One housing serves two jobs in a mobile robot: it guides the vertical posts of a lift and carries the pivot pins of the wheel levers. Eight are fitted to each robot, so 800 a year are needed.

Datum: the steel plate's face that the housing is bolted against.

- Plate: 5.5 to 6 mm thick, with a 36 mm hole and four 6.6 mm holes on a 52 mm circle. Screws come from the plate's far side.
- Pin or post: 20 mm, passing through plate and housing.
- Bushes: two flanged sintered bronze bushes, 20 x 26 x 20 mm with a flange of 32 x 3 mm, pressed in from the ends and in line with each other.
- Worst load: 1.3 kN across the pin, 26 mm from the datum on the plate's far side. Slow swivelling or sliding.
- At the pivots, a deck lies 42 mm from the pin's axis.
- Dry indoor air.

Two bushes far apart keep a pin straight and their own load low. I put one at each end of an 89 mm body, which sets their centres 75 mm apart. The load acts 27 mm outside the outer bush, so that bush takes 1.3 x 102/75 = 1.8 kN, or 4.4 MPa on 20 x 20 mm.

The part is round, so it is turned from aluminium 6061-T6. Both 26 mm seats, the pilot and the flange's face are cut in one chucking, which keeps the bushes in line and square to the plate.

The 35.7 mm pilot centres the housing in the plate and reaches through it, so the outer bush sits as near the load as it can. The flange, 66 mm across and 10 mm thick, has four M6 threads and clears the deck by 9 mm. Behind it the barrel is 38 mm, which leaves 6 mm of wall round the inner bush; the pilot leaves 4.85 mm round the outer one. Both ends give the bushes' flanges a full seat.

CAD program (CadQuery, mm):

```python
"""Bush housing. Its flange seats at z = 0; the pilot goes through the plate."""

import cadquery as cq

THICK = 6
HOUSING_L = 83
HOUSING_PILOT = 36
HOUSING_PCD = 52
BUSH_D = 26

HOUSING_FLANGE, HOUSING_FLANGE_T, HOUSING_BARREL = 66, 10, 38

bore, pilot, flange, barrel = BUSH_D / 2, (HOUSING_PILOT - 0.3) / 2, HOUSING_FLANGE / 2, HOUSING_BARREL / 2

# A body of revolution about z through (radius, z).
housing = (
    cq.Workplane("XZ")
    .polyline([
        (bore + 0.5, -THICK), (pilot - 1, -THICK), (pilot, 1 - THICK), (pilot, 0),
        (flange - 0.5, 0), (flange, 0.5), (flange, HOUSING_FLANGE_T - 0.5), (flange - 0.5, HOUSING_FLANGE_T),
        (barrel, HOUSING_FLANGE_T), (barrel, HOUSING_L - 1), (barrel - 1, HOUSING_L),
        (bore + 0.5, HOUSING_L), (bore, HOUSING_L - 0.5), (bore, 0.5 - THICK),
    ])
    .close()
    .revolve(360, (0, 0, 0), (0, 1, 0))
)

# Four holes on a circle, at 45 degrees.
housing = (
    housing.copyWorkplane(cq.Workplane("XY", origin=(0, 0, HOUSING_FLANGE_T)))
    .polarArray(HOUSING_PCD / 2, 45, 360, 4)
    .hole(6)  # M6
)

result = housing
```
